- Datum: x aft from the aircraft's nose, y from its centreline, z from the wing's plane.
- Job: support the place where two pairs of wing tubes meet end to end, at y 532.
- Tube sleeves pass through: 41.4 mm diameter at x 965, z 10, and 17.4 mm at x 1075, z 7.
- At 3 g the main tubes press down with about 1,530 N inboard of y 532 and 580 N outboard.
- Skins' inner faces: 39.3 mm above and 16.9 mm below the plane at x 965, tapering from a leading edge at x 847 to a trailing edge at x 1248.
- A leading-edge strip ends at x 866.
- Spar at x 1000: a 5 mm web, with 16 mm wide caps whose inner faces are at z +35.5 and -14.3. A second web, 3 mm, is at x 1095. Both webs are slotted below z 8.
- A bundle of leads passes at x 910, z 10, within 26 mm; a 4 mm hose at x 1040, z 7.
- 200 a year.

Both tube ends press on this rib, each on its own side of y 532. I make it 12 mm thick, from y 526 to 538, so each tube bears on 6 mm. The worse pressure is 1,530 / (41.4 × 6) = 6.2 MPa, which plywood can carry.

The rib is cut by laser. Its outline follows the skins with 0.1 mm left for glue, starts just behind the leading-edge strip and stops at 92 % of the chord, before it becomes a fragile point.

The main sleeve's hole is 41.6 mm and leaves about 8 mm of wood above and 6 mm below. That lower strip is the slimmest part, so the bond to skin and sleeve matters.

Slots for both webs open upward from z 8. They mesh with the webs' own slots, and the parts hold each other square. Notches let the spar caps run through. A 26.2 mm hole passes the leads, and a 38 × 20 mm slot passes the hose.

The model, in CadQuery:

```python
"""Inner rib, drawn flat: x runs aft from the aircraft's nose, y up from the wing's plane (the brief's z), and z through the thickness."""

import math
import cadquery as cq

SIDES = (-1, 1)  # lower and upper face, or front and rear edge of a cap
BOND = 0.1  # epoxy line between a skin and what lies in it
PLAY = 0.1  # a side, round tubes, tabs and tongues
SKIN = 1
NOSE_LAP = 0.045
WING_LE, WING_TE = (808, 0.0725), (1263, -0.027)  # x at the centre line, and its rise for each mm of span
WING_HIGH = {1: 0.098, -1: 0.042}  # of the chord, above and below the wing's plane
ROOT_Y, JOINT_Y, SEAM = 240, 820, 0.3
PANEL = (ROOT_Y + SEAM, JOINT_Y)
SPAR_X, REAR_SPAR_X, SLOT_Z, CAP = 1000, 1095, 8, (16, 1.5)
JOINERS = {"main": (965, 10, 40), "rear": (1075, 7, 16)}  # x, z, diameter
SLEEVE_WALL, JOINER_SPLIT = 0.6, 532
WEBS = {"inner": (SPAR_X, 5), "rear": (REAR_SPAR_X, 3)}  # x, thickness
PLUG_X = 920
PLUG_Z = 10
LOOM_WAY_D = 26
CABLE_Z = 7


def cos(degrees):
    return math.cos(math.radians(degrees))


def steps(a, b, count):
    return [a + (b - a) * k / (count - 1) for k in range(count)]


def parallel(outline, t, off):
    """The section outline(t) of a body, moved outward by off, square to the body's surface."""
    here, there, moved = outline(t), outline(t + 0.01), []
    for k, (p, q) in enumerate(zip(here, there)):
        a, b = here[max(k - 1, 0)], here[min(k + 1, len(here) - 1)]
        nu, nv = (b[1] - a[1]) / math.dist(a, b), (a[0] - b[0]) / math.dist(a, b)
        reach = off * math.hypot(1, ((q[0] - p[0]) * nu + (q[1] - p[1]) * nv) / 0.01)
        moved.append((p[0] + nu * reach, p[1] + nv * reach))
    return moved


def thickness(s):
    """An aerofoil's height at the share s of its chord; 1 at its thickest."""
    return 10.25 * (0.2969 * s ** 0.5 - 0.126 * s - 0.3516 * s ** 2 + 0.2843 * s ** 3 - 0.1036 * s ** 4) * (1 - 0.3 * s * s)


def foil(lead, trail, high, end=1, count=17):
    """(x, height) over one face, from the share end of the chord forward to the leading edge."""
    shares = [end * (1 - cos(angle)) for angle in steps(90, 0, count)]
    return [(lead + s * (trail - lead), high * max(thickness(s), 0)) for s in shares]


def foil_face(outline, t, off):
    """The face outline(t) moved out by off. The leading edge stays on the chord."""
    x0, x1 = outline(t)[-1][0], outline(t + 0.01)[-1][0]
    return parallel(outline, t, off)[:-1] + [(x0 - off * math.hypot(1, (x1 - x0) / 0.01), 0)]


def edges_at(y):
    return WING_LE[0] + WING_LE[1] * y, WING_TE[0] + WING_TE[1] * y


def wing_line(y, side, off=0, end=1):
    """One face of the wing at y, measured from the inside of its skin."""
    def outline(at):
        lead, trail = edges_at(at)
        return foil(lead + SKIN, trail - SKIN, WING_HIGH[side] * (trail - lead), end)
    return foil_face(outline, y, off)


def wing_share(x, y):
    lead, trail = edges_at(y)
    return (x - lead - SKIN) / (trail - lead - 2 * SKIN)


def wing_z(x, y, side):
    lead, trail = edges_at(y)
    return side * WING_HIGH[side] * (trail - lead) * thickness(wing_share(x, y))


def cap_z(y, face):
    """Where a spar cap lies on its web: on a straight line, a bond under the skin."""
    def under(at):
        return min(face * wing_z(SPAR_X + side * CAP[0] / 2, at, face) for side in SIDES) - BOND - CAP[1]

    y0, y1 = PANEL

    def line(at):
        return under(y0) + (under(y1) - under(y0)) * (at - y0) / (y1 - y0)

    sag = max(line(at) - under(at) for at in steps(y0, y1, 9))
    return face * (line(y) - sag)


y, t = JOINER_SPLIT - 6, 12  # inboard face, thickness
end = 0.92

upper = wing_line(y + t, 1, -BOND, end)
lower = [(x, -h) for x, h in reversed(wing_line(y + t, -1, -BOND, end))]
rib = (
    cq.Workplane("XY")
    .spline(upper, parameters=list(range(len(upper))))
    .spline(lower, parameters=list(range(len(lower))))
    .close()
    .extrude(t)
)

# A rib's outline begins behind the nose strip
nose_x = wing_line(y + t, 1, 0, NOSE_LAP)[0][0] + SEAM
rib = rib.pushPoints([(nose_x - 50, 0)]).rect(100, 200).cutBlind(t)

# What the spars and sleeves take out of the rib
for face in SIDES:
    seat = face * (min(face * cap_z(at, face) for at in (y, y + t)) - 0.05)
    rib = rib.pushPoints([(SPAR_X, seat + face * 10)]).rect(CAP[0] + 2 * PLAY, 20).cutBlind(t)
for x, web_t in WEBS.values():
    rib = rib.pushPoints([(x, SLOT_Z + 30)]).rect(web_t + 2 * PLAY, 60).cutBlind(t)
for x, z, d in JOINERS.values():
    sleeve_d = d + 2 * PLAY + 2 * SLEEVE_WALL
    rib = rib.pushPoints([(x, z)]).circle(sleeve_d / 2 + PLAY).cutBlind(t)

rib = (
    rib.pushPoints([(SPAR_X + 38, CABLE_Z)])
    .slot2D(38, 20)
    .cutBlind(t)
    .pushPoints([(PLUG_X - 10, PLUG_Z)])
    .circle(LOOM_WAY_D / 2 + PLAY)
    .cutBlind(t)
)

result = rib
```
